Please design the lid of a crane-machine claw. The whole claw hangs from it: a cord fixing at its centre pulls up with as much as 220 N.

Heights count from the top rim of the steel housing, which is 36 mm across and bevelled to 34 mm over its last 2 mm. The housing has three M3 tapped holes 7 mm below the rim, at 60, 180 and 300° from the cable. The cable's strain relief lies in an open notch in the housing, with its axis 10 mm below the rim. Its 9 mm round flange stands 1.6 mm proud of the wall, and the lid must stop it lifting out. The cord fixing has a 6.9 mm spigot and a 12 mm flange that sits on top. The spigot is staked over under the ceiling, to a rim 8.6 mm across, which takes the pull. Inside, a wave washer 31.4 mm across pushes up with 43 N when its top is held 0.6 mm above the rim.

It is in full view under lights. 6,000 a year.

The load runs from the centre to three screws in the side, so a one-piece cup suits it. It is drawn from 1.52 mm DC01 in one stroke, since the blank is only about 1.5 times the cup's diameter, then pierced and chromed.

The bore is 36.2 mm, an easy fit on the housing. The inside corner has a 3 mm radius and seats on the 34 mm edge of the rim, which puts the ceiling 0.7 mm above it and holds the wave washer at its height.

The skirt is 13 mm deep. It carries three 3.6 mm holes for the M3 screws and a 9.2 mm round-topped notch, which closes over the 9 mm flange of the strain relief and keeps it down.

At 220 N the ceiling is the weakest place: about 130 MPa as a simply supported disc with the spigot filling its hole, against a minimum yield of 140 MPa, so it needs a pull test. The centre hole is 7 mm for the spigot.

The model, in OpenSCAD:

```openscad
// Cap. The ceiling's underside lies on z = 0, 0.7 mm above the housing's top rim.
// Heights named _Z count from the housing's lower rim.

$fn = 96;

SHEET = 1.52;  // thickness of the sheet
HOUSING_LENGTH = 120;
RIM_D = 34;
CABLE_Z = 110;
CAP_T = SHEET;
CAP_BORE = 36.2;
CAP_DEPTH = 13;
CAP_CORNER = 3;
CAP_FLAT_R = CAP_BORE / 2 - CAP_CORNER;
CAP_Z = HOUSING_LENGTH + CAP_CORNER - sqrt(pow(CAP_CORNER, 2) - pow(RIM_D / 2 - CAP_FLAT_R, 2));  // its ceiling, with its corner on the rim
CAP_NOTCH_W = 9.2;
CAP_SCREW_Z = 113;
CAP_SCREW_HOLE = 3.6;
CAP_SCREW_ANGLES = [60, 180, 300];
BOSS_HOLE = 7;
eps = 0.01;

// Places children at that radius and height, with their z pointing outward.
module radial(angle, z = 0, r = 0) {
    rotate([0, 0, angle])
        translate([r, 0, z])
            rotate([90, 0, 90])
                children();
}

// A cylinder that hangs down from z = 0, with its top edge rounded.
module rounded_cylinder(r, h, corner) {
    rotate_extrude()
        hull() {
            translate([0, -h]) square([r, h - corner]);
            translate([0, -h]) square([r - corner, h]);
            translate([r - corner, -corner]) circle(corner);
        }
}

module cap() {
    difference() {
        translate([0, 0, CAP_T])
            rounded_cylinder(CAP_BORE / 2 + CAP_T, CAP_DEPTH + CAP_T, CAP_CORNER + CAP_T);
        rounded_cylinder(CAP_BORE / 2, CAP_DEPTH + eps, CAP_CORNER);

        translate([0, 0, -1])
            cylinder(d = BOSS_HOLE, h = CAP_T + 2);

        // notch that traps the grommet
        radial(0, CABLE_Z - CAP_Z)
            linear_extrude(CAP_BORE)
                hull() {
                    circle(d = CAP_NOTCH_W);
                    translate([0, -CAP_DEPTH]) circle(d = CAP_NOTCH_W);
                }

        for (a = CAP_SCREW_ANGLES)
            radial(a, CAP_SCREW_Z - CAP_Z, CAP_BORE / 2 + CAP_T)
                translate([0, 0, -2 * CAP_T])
                    cylinder(d = CAP_SCREW_HOLE, h = 2 * CAP_T + eps);
    }
}

cap();
```
